Please design the short tube that links a flow sensor's PFA head to a bought sleeve-type union for 9.53 × 6.35 mm tube. It carries ultrapure water and acids at 0.5 MPa and 60 °C, with no metal, rubber or glue in contact.

Measure from the middle of the union. The sleeve's collar ends at 23 mm. From there its nose is 8.2 mm across up to 30 mm, swells to 9 mm between 32 and 33 mm, and tapers to 6.3 mm at 37.5 mm. The union nut covers everything up to 42 mm and has a 9.7 mm hole. The head's stub is 9.53 × 6.35 mm at its end and must be joined for good; the jig for that grips 20 mm of bare tube. The line may pull sideways with 5 N, 42 mm beyond the union's middle. Quantity: 4,000 a year.

The union is made for 9.53 × 6.35 mm tube, so I cut standard extruded PFA tube and weld it to the PFA stub. That leaves length as the main choice.

One end butts on the sleeve's collar at 23 mm. The other lies at 63.5 mm, which leaves 21.5 mm outside the nut for the jig. Any longer would only add leverage: 5 N at 105.5 mm already bends the weld with 528 N·mm, or 7.7 MPa on a section modulus of 68 mm³. The line should be clamped nearby.

The sleeve itself forms the flare. It opens the 6.35 mm bore to 9 mm over the bulge, where the outside grows to about 11.5 mm, and the tube closes to 8.2 mm behind it. The nut's 9.7 mm hole can't pass that flare, so the nut goes on from the plain end before welding.

CAD program (build123d, mm):

```python
"""Port tube. Stretched over the bulge of the union's sleeve; the origin is the middle of the union."""

from math import sqrt
from build123d import *

PORT_D = 9.53
PORT_BORE = 6.35
WELD_X = 33
UNION_X = 96.5
HEX_L = 8
NUT_GAP = 4
NUT_ROOM = 25
BARREL_D = 8.2
BULGE_D = 9
FLARE_L = 10
CONE_L = 4.5
TUBE_GRIP = 0.05  # the sleeve stretches the tube's bore by 1.85 and more; only this much is drawn as interference
CONE_AT = HEX_L / 2 + NUT_GAP + NUT_ROOM
FLARE_AT, TUBE_END = CONE_AT - FLARE_L, UNION_X - WELD_X
NOSE = [(BARREL_D / 2, FLARE_AT), (BARREL_D / 2, CONE_AT - 3), (BULGE_D / 2, CONE_AT - 1), (BULGE_D / 2, CONE_AT)]


def turned(points, axis=Axis.Z, mode=Mode.ADD):
    """Revolves an outline of (radius, place along the axis) into the part that is being built."""
    with BuildSketch(Plane.XZ if axis == Axis.Z else Plane.XY) as outline:
        Polygon(*points, align=None)
    revolve(outline.sketch, axis, mode=mode)


def stretched(r):
    """The port tube's outer radius where its bore is opened to the radius r."""
    return sqrt(r ** 2 + (PORT_D ** 2 - PORT_BORE ** 2) / 4)


with BuildPart() as tube:
    turned([*[(stretched(r), z) for r, z in NOSE], (PORT_D / 2, CONE_AT + CONE_L), (PORT_D / 2, TUBE_END),
            (PORT_BORE / 2, TUBE_END), (PORT_BORE / 2, CONE_AT + CONE_L), *[(r - TUBE_GRIP / 2, z) for r, z in NOSE[::-1]]])

result = tube.part
```
